Where the lead leaves a model-car servo, it needs protection from sharp bends, dust and splashes.

- Lead: flat, three bonded wires, each 1.1 mm across at 1.15 mm pitch. The grommet is threaded on before the lead is soldered.
- Case: a notch in a 1.1 mm end wall, 5.2 mm wide and open at the bottom. Its top is 1.275 mm above the lead's centre, with 0.6 mm corner radii. A cover closes it 1.275 mm below the centre.
- The grommet drops into the notch from the open side and must not pull out when the lead is tugged.
- Outside, the lead bends in any direction.
- Oil and grease are present.
- Quantity: 50,000 a year.

Nitrile rubber stands grease, and a simple press mould with a blade core forms both the body and the way for the wires.

The neck is 5.5 × 2.85 mm, which is 0.3 mm more than the notch each way. Closing the cover squeezes the rubber onto the lead. The way through has the lead's own section, three 1.0 mm holes joined by a slit, so it grips 1.1 mm wires all round and leaves no open corners.

Inside the wall a flange 7.2 × 3.6 × 1 mm overlaps the notch by 1 mm at each side and 0.9 mm at the top, and stops the grommet pulling out. It is flush with the neck below, so the cover can close.

Outside, a nose 5.8 mm long tapers from 6 × 3.6 to 5.2 × 3.2 mm. It grows softer toward its tip and spreads the bend.

The part in FreeCAD (millimetres):

```python
"""Grommet. The lead runs along X; the nose bears on the case at x = 0."""

import math

import FreeCAD as App
import Part
from FreeCAD import Vector

WALL = 1.1
LOWER_SEAM = 2.5
SEAM_GAP = 0.65
MIDDLE_FOOT = LOWER_SEAM + SEAM_GAP / 2
WIRE_D, WIRE_PITCH, LEAD_Z = 1.1, 1.15, 4.1
NOSE_L = 5.8
NOSE_W = 6
NOSE_H = 3.6
NOSE_TIP_W = 5.2
NOSE_TIP_H = 3.2
NOSE_R = 1
NECK_L, NECK_W, NECK_H, NECK_R = WALL + 0.05, 5.2, 2 * (LEAD_Z - MIDDLE_FOOT), 0.6
NECK_SQUEEZE, WIRE_GRIP, WIRE_WEB = 0.3, 0.1, 0.5  # the case squeezes the neck 20% onto the lead
FLANGE_W, FLANGE_H, FLANGE_T = 7.2, 3.6, 1


def rounded_rectangle(x, width, height, radius, z=0):
    """A wire across X, centred on y = 0 and the given z."""
    y, h = width / 2 - radius, height / 2 - radius
    arcs = []
    for cy, cz, start in ((y, h, 0), (-y, h, 90), (-y, -h, 180), (y, -h, 270)):
        points = []
        for angle in (start, start + 45, start + 90):
            a = math.radians(angle)
            points.append(Vector(x, cy + radius * math.cos(a), z + cz + radius * math.sin(a)))
        arcs.append(points)
    edges = []
    for i, points in enumerate(arcs):
        edges.append(Part.Arc(*points).toShape())
        edges.append(Part.LineSegment(points[2], arcs[(i + 1) % 4][0]).toShape())
    return Part.Wire(edges)


def wire_way():
    """The way through the grommet, which has the flat lead's section and grips it; from the grommet's inner end."""
    x = -NECK_L - FLANGE_T
    length = FLANGE_T + NECK_L + NOSE_L
    web = Part.makeBox(length, 2 * WIRE_PITCH, WIRE_WEB, Vector(x, -WIRE_PITCH, -WIRE_WEB / 2))
    wires = [
        Part.makeCylinder((WIRE_D - WIRE_GRIP) / 2, length, Vector(x, y, 0), Vector(1, 0, 0))
        for y in (-WIRE_PITCH, 0, WIRE_PITCH)
    ]
    return web.multiFuse(wires).removeSplitter()


nose = Part.makeLoft(
    [
        rounded_rectangle(x, width, height, NOSE_R)
        for x, width, height in ((0, NOSE_W, NOSE_H), (NOSE_L, NOSE_TIP_W, NOSE_TIP_H))
    ],
    True,
)
# Neck, larger than its notch, and inner flange, flush with it below
neck = Part.Face(
    rounded_rectangle(0, NECK_W + NECK_SQUEEZE, NECK_H + NECK_SQUEEZE, NECK_R)
).extrude(Vector(-NECK_L, 0, 0))
flange = Part.Face(
    rounded_rectangle(-NECK_L, FLANGE_W, FLANGE_H, NECK_R, (FLANGE_H - NECK_H - NECK_SQUEEZE) / 2)
).extrude(Vector(-FLANGE_T, 0, 0))
part = nose.fuse(neck).fuse(flange).removeSplitter()

result = part.cut(wire_way()).removeSplitter()
Part.show(result)
```
